Design the hub for the small support casters under a driverless pallet truck. A polyurethane tyre, 70 mm outside and 35 mm wide, is moulded straight onto the hub and has to stay bonded to it.

The wheel turns on a fixed 20 mm axle with two 6204 ball bearings (20 × 47 × 14 mm). Washers bear on the bearings' inner rings at each end of the 35 mm width, so the bearings must end flush with the hub. With its spring fully compressed, a caster carries about 1.7 kN. It also meets floor joints at walking speed all day. We need 600 hubs a year.

The two bearings take 28 of the 35 mm width, and the remaining 7 becomes a rib between them. Each bearing seats against the rib and ends flush with its face. The rib's bore is 41, so it backs only the outer rings and stays clear of the inner ones.

The hub turns while the load stays put, and a loose outer ring would creep in its seat. The seats are therefore 0.012 under 47, for a light press fit, with 0.5 chamfers to start the bearings.

The outside is 56. That leaves 4.5 of steel over the bearings and 7 of polyurethane, enough to soften floor joints. I turn it from thick S355 tube. The outside stays a plain cylinder and is primed, because the tyre is held by its bond.

The part in build123d (millimetres):

```python
"""Caster hub."""

from build123d import *

CASTER_W = 35
CASTER_HUB_D = 56
B6204 = (20, 47, 14)
TIGHT = 0.012


def outline(points, plane=Plane.XY):
    """A polygon; a third number rounds that corner."""
    with BuildSketch(plane) as sketch:
        with BuildLine():
            Polyline([p[:2] for p in points], close=True)
        make_face()
        for u, v, r in (p for p in points if len(p) == 3):
            fillet(sketch.vertices().sort_by_distance((u, v, 0))[0], r)
    return sketch.sketch


def half_section(*points):
    """Half of a round piece as (radius, z); a third number chamfers that corner."""
    corners = []
    for before, here, after in zip(points[-1:] + points[:-1], points, points[1:] + points[:1]):
        at = Vector(here[:2])
        corners += [at + (Vector(p[:2]) - at).normalized() * here[2] for p in (before, after)] if len(here) == 3 else [at]
    return outline([(p.X, p.Y) for p in corners], Plane.XZ)


d = CASTER_HUB_D
width = CASTER_W

seat, h, floor = (B6204[1] - TIGHT) / 2, width / 2, width / 2 - B6204[2]
with BuildPart() as part:
    revolve(half_section((seat, -h, 0.5), (d / 2, -h), (d / 2, h), (seat, h, 0.5), (seat, floor), (seat - 3, floor), (seat - 3, -floor), (seat, -floor)), Axis.Z)

result = part.part
```
